- Turns a robot's hand, and carries it on two bearings in the forearm.
- Datum: outer face of the upper bearing's inner ring; z toward the hand.
- Bearings: two 6803 (bore 17, inner ring 19.9 outside, 5 wide), at z 0 to 5 and 22 to 27, with a loose spacer between. The shaft must slide through both.
- Drive: a floating acetal disc above, with a groove 6.05 mm wide and 3 mm deep across its face. The groove's mouth is at z -1.75, its floor at z -4.75.
- Hand: nylon, seats on the lower ring at z 27. Socket 10 mm deep, 17.2 mm round, flats 11.2 mm apart; an M5 screw from below.
- Torque 1.5 N m at stall; bending 0.5 N m at the lower bearing.
- 50 a year.

One screw should clamp everything: collar, ring, spacer, ring and hand. So the shaft has a collar at the top and ends at z 36.5, half a millimetre short of the socket's floor. The hand then pulls against the ring and not against the shaft's end.

The collar is 19.9 mm across, the same as the inner ring, so it can't rub on the outer one. The journal is 0.02 mm under 17 and slides in.

The collar's top 3 mm is milled to a tongue 6 mm wide, ending at z -4.5, 0.25 mm off the groove's floor. It passes torque and no thrust. At stall it presses on the acetal with about 9 MPa.

The lower end has two flats 11 mm apart, and an M5 thread in a 14 mm hole. Bending of 0.5 N m over bearings 22 mm apart is only 23 N each, so turned 6061 is ample.

The part in FreeCAD (millimetres):

```python
"""Wrist shaft. Its collar seats at z = 0, and its z points to the hand."""

import FreeCAD as App
import Part
from FreeCAD import Vector

LEAD_IN = 0.5
HORN_D = 26
HORN_PROUD = 2
B6803_BORE, B6803_RING = 17, 19.9
JOURNAL_SLIP = 0.02
STUB_FLATS = 11
STUB_SOCKET = 10
WRIST_FACE = -92
WRIST_BEARINGS = (-102, -129)
CROSS_T = 6
CROSS_FLOAT = 0.25
TONGUE_W = 6
TONGUE_H = 3


def block(x0, x1, y0, y1, z0, z1):
    return Part.makeBox(abs(x1 - x0), abs(y1 - y0), abs(z1 - z0), Vector(min(x0, x1), min(y0, y1), min(z0, z1)))


def turned(outline):
    """The solid of a closed outline of (radius, z) about z."""
    points = [Vector(r, 0, z) for r, z in outline]
    face = Part.Face(Part.makePolygon(points + points[:1]))
    return face.revolve(Vector(0, 0, 0), Vector(0, 0, 1), 360)


STUB_THREAD = 14


def flats(across, start, end):
    """What two flats take off a shaft along z."""
    return [block(side * across / 2, side * HORN_D, -HORN_D, HORN_D, start, end) for side in (-1, 1)]


def stub_shaft(blank, length):
    """The blank with two flats and a thread in its end."""
    shaft = blank.cut(flats(STUB_FLATS, length - STUB_SOCKET, length))
    return shaft.cut(Part.makeCylinder(5 / 2, STUB_THREAD, Vector(0, 0, length - STUB_THREAD)))


WRIST_SPAN = WRIST_BEARINGS[0] - WRIST_BEARINGS[1]
WRIST_HEAD = WRIST_FACE - HORN_PROUD - 2 * CROSS_FLOAT - CROSS_T + TONGUE_H - WRIST_BEARINGS[0]
WRIST_STUB = WRIST_SPAN + STUB_SOCKET - LEAD_IN
WRIST_R = (B6803_BORE - JOURNAL_SLIP) / 2
WRIST_OUTLINE = [
    (B6803_RING / 2 - LEAD_IN, -WRIST_HEAD),
    (B6803_RING / 2, LEAD_IN - WRIST_HEAD),
    (B6803_RING / 2, 0),
    (WRIST_R, 0),
    (WRIST_R, WRIST_STUB - LEAD_IN),
    (WRIST_R - LEAD_IN, WRIST_STUB),
]

blank = turned([(0, -WRIST_HEAD), *WRIST_OUTLINE, (0, WRIST_STUB)])
blank = blank.cut(flats(TONGUE_W, -WRIST_HEAD, TONGUE_H - WRIST_HEAD))

result = stub_shaft(blank, WRIST_STUB)
Part.show(result)
```
